- Three of these in each robot arm carry two small servo motors and a belt countershaft, and set the belts' tension. One design for all three.
- Datum: the drive axis. Supports: four M4 threads at (±16, ±39) mm.
- Motor or bearing holder: pilot 30 mm, h7, reaching 2.5 mm or more into the plate; two M4 screws on a 46 mm circle, on either diagonal.
- Belt adjustment along x, at least 1 mm each way.
- Belt pull up to 290 N at peak, plus pretension. The shaft must stay square to the belts.
- Room: 51 mm along x, centred on the drive axis, travel included, between neighbouring posts, and 92 mm along y, inside a cover. Beside one motor's plate stands the other motor's 40 mm square case, its axis 45.5 mm away along x; it slides too.
- 4,500 a year.

At 4,500 a year a flat plate that suits all three places saves two part numbers. It is laser cut from 4 mm S235, 46 × 89 mm.

Steel gives the motor's M4 screws a sound thread in only 4 mm, so no nuts are needed under the plate. There are four threads, though each drive uses two; either diagonal then works, and the plugs can point where the cables are.

Laser edges are good enough for the four slots but not for a pilot. The 30 mm bore is therefore machined, to be H7 after plating, in the same set-up as the threads, with a chamfer at its mouth. The slots are 4.5 mm wide and let the plate move 1.5 mm each way along the belt. Where a plate passes the other motor's case the gap is 45.5 - 20 - 23 = 2.5 mm at mid-travel: enough for the required 1 mm from each, but the two would touch before both had moved 1.5 mm toward each other. Zinc plating follows. At 5 to 8 µm thick it takes 10 to 16 µm off the bore, which is therefore cut to between 30.016 and 30.031 mm beforehand.

CAD program (CadQuery, mm):

```python
"""Slide plate. Carries a small motor or the countershaft; it slides on its slots to tension the belt."""

import cadquery as cq

CLEARANCE = {3: 3.4, 4: 4.5, 5: 5.5, 8: 9}
LEAD_IN = 0.5
FRAME_40 = {"pilot": 30, "circle": 46, "screw": 4}
POST_PITCH = (32, 78)
PLATE, PLATE_T, PLATE_SLIDE = (46, 89), 4, 3


def seat(d, mouth, floor, lead=LEAD_IN):
    """A bored seat with a lead-in chamfer."""
    return (
        cq.Workplane("XZ")
        .polyline([(0, mouth), (d / 2 + lead, mouth), (d / 2, mouth - lead), (d / 2, floor), (0, floor)])
        .close()
        .revolve(360, (0, 0), (0, 1))
    )


plate = (
    cq.Workplane("XY")
    .box(*PLATE, PLATE_T, centered=(True, True, False))
    .edges("|Z")
    .fillet(4)
    .cut(seat(FRAME_40["pilot"], PLATE_T, 0))
)

slots = (
    cq.Workplane("XY")
    .rarray(*POST_PITCH, 2, 2)
    .slot2D(PLATE_SLIDE + CLEARANCE[4], CLEARANCE[4])
    .extrude(PLATE_T)
)

motor_threads = (
    cq.Workplane("XY")
    .polarArray(FRAME_40["circle"] / 2, 45, 360, 4)
    .circle(FRAME_40["screw"] / 2)
    .extrude(PLATE_T)
)

result = plate.cut(slots).cut(motor_threads)
```
